Four clamps, front and rear, top and bottom, grip a transformer's yokes and hold its three coils endwise. One part must fit all four places. Sizes count from the middle of its length, the face toward the yoke and the face toward the coils.

- Yoke: M12 studs at ±323 mm, 27 from the coil side, and at ±129, 85 from it. Conical washers are 29 mm across.
- Coils at 0 and ±258: each presses with up to 7.5 kN on two blocks, with 8 mm pegs 93.5 either side of its middle, 26 from the yoke.
- Leads and air: at each coil, keep 115 mm of width free from 30 mm outward. Bare live leads pass the flange up to 54 mm either side of the coil's middle, from 65 mm outward, and need 25 mm of air to the clamp.
- End braces: M12 at ±401, 32 from the yoke. A fault pulls the clamp lengthwise with 26.5 kN, not through these bolts but through 12 mm plates welded across its ends. The pull lies 35 from the yoke and 10 beyond the coil side.
- Also welded on: 5 mm gussets inside the channel at ±129 and ±368, between web and coil-side flange; on the upper pair, lifting lugs at ±366, on the face toward the yoke.
- Base brackets, on the side away from the coils: M12 at ±385, 32 out.
- Core earth: M8 at 0, 87 from the coil side. The earth path runs on through the clamps' joints with the end braces and base brackets.
- 1,200 a year.

A channel suits this job: its web presses the yoke, one flange holds the coil blocks, and in the lower pair the other stands on the base. I laser-cut it from 5 mm S235 and bend it twice. It is primed only after the end plates, gussets and lugs are welded on, with the faces of the earth joints masked.

The flange can't hold the coil blocks alone: 3,750 N x 21 mm, over the 60 mm of a block, bends 5 mm plate to 315 MPa, and S235 yields at 235. The gussets must be on before the coils are pressed.

The web is 115 mm high. The inner studs' washers reach 85 + 14.5 = 99.5 mm, so they still sit flat below the bend, which begins at 105. Flanges 55 mm wide give the M12 washers a flat seat too. The length is 840 mm.

At each coil a notch 27 mm deep clears leads and rising air. It is 120 mm wide at its bottom, before the 8 mm corner radii, and has 45 degree sides. Behind it 28 mm of flange runs through, because the clamp must tie the two braces together in a fault. I estimate about 120 MPa away from the stud holes, with the studs holding the web flat to the yoke, to be tested.

Every clamp has the holes for all four places, so there is one part to cut and stock.

The model, in build123d:

```python
"""Core clamp. Channel with its back on x = 0 and its notched flange on z = 0. One pattern of holes serves all four places."""

from build123d import *

PLATE, PLATE_R = 5, 5  # thickness and inside bend radius
CLEARANCE_HOLE = {6: 8, 8: 9, 10: 11, 12: 13.5}
LEG_W, STACK, LEG_PITCH, WINDOW_H = 110, 260, 258, 420
CORE_W, CORE_H = 2 * LEG_PITCH + LEG_W, WINDOW_H + 2 * LEG_W
MOUNT_Y = 385
CLAMP_H, CLAMP_W, CLAMP_L = 115, 55, 840
CLAMP_GAUGE = 32  # M12 holes in the flanges, from the back of the web
NOTCH_W, NOTCH_DEPTH, NOTCH_R = 120, 27, 8  # clears the leads and ducts of each coil; the flange behind it ties the two braces
INSULATION_T = 1
SLEEVE_D = 20
CLAMP_X = STACK / 2 + INSULATION_T
COIL_H = 380
FORM_T = 2
FORM_R = 3
FORM_PLAY = 2
WEDGE_ROOM = 20
LV_BUILD = 12
DUCT = 10
BARRIER_T = 1
BLOCK_ROOM = 55
PEG_D = 8
FORM_X, FORM_Y = STACK / 2 + WEDGE_ROOM, LEG_W / 2 + FORM_PLAY
LV_X, LV_Y = FORM_X + FORM_T + DUCT, FORM_Y + FORM_T
BARRIER_X, BARRIER_Y = LV_X + 2 * LV_BUILD + 2 * DUCT, LV_Y + 2 * LV_BUILD + DUCT
HV_X, HV_Y = BARRIER_X + BARRIER_T + DUCT, BARRIER_Y + BARRIER_T + DUCT
FLAT_Y = FORM_Y - FORM_R  # half the flat of every layer's end
HV_R = HV_Y - FLAT_Y  # the inside corners of the primary's first layer
CORNER_X = HV_X - HV_R  # their centres, and those of the barrier's corners
BLOCK_X, BLOCK_Y = CORNER_X - DUCT, BARRIER_Y + BARRIER_T / 2
COIL_YS = (LEG_PITCH, 0, -LEG_PITCH)
BRACE_TIP_W = 34
JACK_GAP = 2
BRACE_BOLT_Y = CLAMP_L / 2 - JACK_GAP - BRACE_TIP_W / 2
YOKE_BACK = CORE_H / 2 - COIL_H / 2 - BLOCK_ROOM
STUDS = [(side * y, z) for y, z in ((CORE_W / 2 + SLEEVE_D / 2, 27), (LEG_PITCH / 2, YOKE_BACK + SLEEVE_D / 2)) for side in (1, -1)]
EARTH_BOLT_Z = 87


def beside(path, distance):
    """The corners of a path that runs so far to the left of the given one."""
    points = [Vector(*point) for point in path]
    lefts = [Vector(a.Y - b.Y, b.X - a.X).normalized() for a, b in zip(points, points[1:])]
    return [point + (a + b) * distance / (1 + a.dot(b)) for point, a, b in zip(points, [lefts[0], *lefts], [*lefts, lefts[-1]])]


def bent_section(plane, path, thickness, radius):
    """Section of bent stock. The path runs along one face through the sharp corners, with the metal to its left."""
    near, far = beside(path, 0), beside(path, thickness)
    with BuildSketch(plane) as section:
        Polygon(*near, *reversed(far), align=None)
        for k in range(1, len(path) - 1):
            turns_left = (near[k] - near[k - 1]).cross(near[k + 1] - near[k]).Z > 0
            inside, outside = (far[k], near[k]) if turns_left else (near[k], far[k])
            fillet(section.vertices().sort_by_distance(inside)[0], radius)
            fillet(section.vertices().sort_by_distance(outside)[0], radius + thickness)
    return section.sketch


def channel_section(plane, height, flange):
    """A channel of plate: the back of its web rises from the origin, and its flanges point to the right."""
    return bent_section(plane, [(flange, height), (0, height), (0, 0), (flange, 0)], PLATE, PLATE_R)


with BuildPart() as clamp:
    extrude(channel_section(Plane.XZ, CLAMP_H, CLAMP_W), CLAMP_L / 2, both=True)
    with BuildSketch() as notches:
        with Locations(*[(CLAMP_W - NOTCH_DEPTH / 2, y) for y in COIL_YS]):
            Trapezoid(NOTCH_W + 2 * NOTCH_DEPTH, NOTCH_DEPTH, 45, rotation=90)
        fillet(notches.vertices().group_by(Axis.X)[0], NOTCH_R)
    extrude(amount=PLATE, mode=Mode.SUBTRACT)
    with BuildSketch(Plane.YZ):
        with Locations(*STUDS):
            Circle(CLEARANCE_HOLE[12] / 2)
        with Locations((0, EARTH_BOLT_Z)):
            Circle(CLEARANCE_HOLE[8] / 2)
    extrude(amount=PLATE, mode=Mode.SUBTRACT)
    with BuildSketch():
        with Locations((CLAMP_GAUGE, 0)), GridLocations(0, 2 * BRACE_BOLT_Y, 1, 2):
            Circle(CLEARANCE_HOLE[12] / 2)
        with Locations(*[(BLOCK_X - CLAMP_X, y) for y in COIL_YS]), GridLocations(0, 2 * BLOCK_Y, 1, 2):
            Circle(CLEARANCE_HOLE[PEG_D] / 2)
    extrude(amount=PLATE, mode=Mode.SUBTRACT)
    with BuildSketch(Plane.XY.offset(CLAMP_H)):
        with Locations((CLAMP_GAUGE, 0)), GridLocations(0, 2 * MOUNT_Y, 1, 2):
            Circle(CLEARANCE_HOLE[12] / 2)
    extrude(amount=-PLATE, mode=Mode.SUBTRACT)

result = clamp.part
```
